Truck drivers push a pallet against this stop beside a robot's base. Distances run outward from the base's right side wall, and back from its front face.

- Block pallet: top boards 100 to 140 mm above the floor, front face 56 mm back. Its centre block spans 456 to 556 mm outward.
- The stop may not stand forward of the base, and sits 9 mm above the floor.
- Plates 7.94 mm thick are welded to both ends; with them it is 740 mm long.
- A push of 500 N comes 70 mm up, near the outer end.
- A sensor must see the centre block. It has two M4 screws 32 mm apart, and its beam is 18 mm above its seat.
- Near the outer end it takes an M10 levelling foot, in a DIN 929 weld nut on top of the sheet, and an M12 floor anchor.
- 300 a year.

An angle answers both jobs: an upright leg to meet the pallet, and a floor leg for foot, anchor and sensor. It is laser-cut from 4.76 mm S235 and bent once, with a 6 mm inside radius.

The upright stands 55 mm back, 1 mm short of the pallet. It is 116 mm high, so its top is at 125 mm and catches the pallet's top boards as well as the blocks. The 500 N push acts 56 mm above the floor leg. Spread over 100 mm of rail, it bends the sheet to about 74 N/mm².

Between its end plates the angle is 724 mm long. The sensor looks through a 14 mm hole 515 mm from the base, inside the centre block's width. The foot's 12.6 mm hole is 690 mm out and the anchor's 13.5 mm hole 650 mm out. Those 40 mm leave room for both nuts.

The foot's hole is sized for the weld nut, whose centring collar is 12.5 mm across. The usual 11 mm clearance hole for M10 would be 1.5 mm too small for it.

At the anchor the floor leg hangs 9 mm clear of the floor. Tightened to 50 N m, an M12 anchor pulls with about 20 kN; 28 mm from the upright, 100 mm of the leg yields at about 3 kN. So once the base is level, slotted steel shims, 40 mm square, are slid round the anchor from the front. They fill the gap, nominally 9 mm, before the nut is tightened, and the leg is clamped flat instead of bent. They end 5 mm short of the foot's 30 mm pad.

The part in CadQuery (millimetres):

```python
"""Right rail. x runs back from the base's front face, y up from the floor, z outward from the angle's inner end, 7.94 mm off the side wall."""

import cadquery as cq

SILL = 9
WALL_T = 7.94


class RAIL:
    l, h, depth, t, radius = 740, 116, 55, 4.76, 6
    sensor, pad, eye_z = 515, 690, 32


class OUTRIGGER:
    hole = 12.6  # a levelling foot in a weld nut near the rail's end; the hole takes the nut's 12.5 mm collar


class ANCHOR:
    along, hole = 650, 13.5  # for an M12 floor anchor; shims fill the gap under the leg before its nut is tightened


RAIL_L = RAIL.l - 2 * WALL_T


class SENSOR:
    y, screws, eye = 22, 32, 14


RAIL_FLOOR_HOLES = (RAIL.pad, OUTRIGGER.hole), (ANCHOR.along, ANCHOR.hole)


def sensor_holes(side):
    return [(side * (RAIL.sensor - WALL_T) + k * SENSOR.screws / 2, SENSOR.y) for k in (-1, 1)]


side = 1

r = RAIL
piece = (
    cq.Workplane("XY")
    .moveTo(0, SILL)
    .lineTo(r.depth - r.radius - r.t, SILL)
    .tangentArcPoint((r.depth, SILL + r.radius + r.t), relative=False)
    .lineTo(r.depth, SILL + r.h)
    .lineTo(r.depth - r.t, SILL + r.h)
    .lineTo(r.depth - r.t, SILL + r.t + r.radius)
    .tangentArcPoint((r.depth - r.t - r.radius, SILL + r.t), relative=False)
    .lineTo(0, SILL + r.t)
    .close()
    .extrude(side * RAIL_L)
)

back = cq.Workplane("YZ", origin=(r.depth, 0, 0))
floor = cq.Workplane("ZX", origin=(0, SILL + r.t, 0))

piece = piece.copyWorkplane(back).pushPoints([(r.eye_z, side * (r.sensor - WALL_T))]).hole(SENSOR.eye)
piece = piece.copyWorkplane(floor).pushPoints(sensor_holes(side)).hole(4)
for along, d in RAIL_FLOOR_HOLES:
    piece = piece.copyWorkplane(floor).pushPoints([(side * (along - WALL_T), SENSOR.y)]).hole(d)

result = piece
```
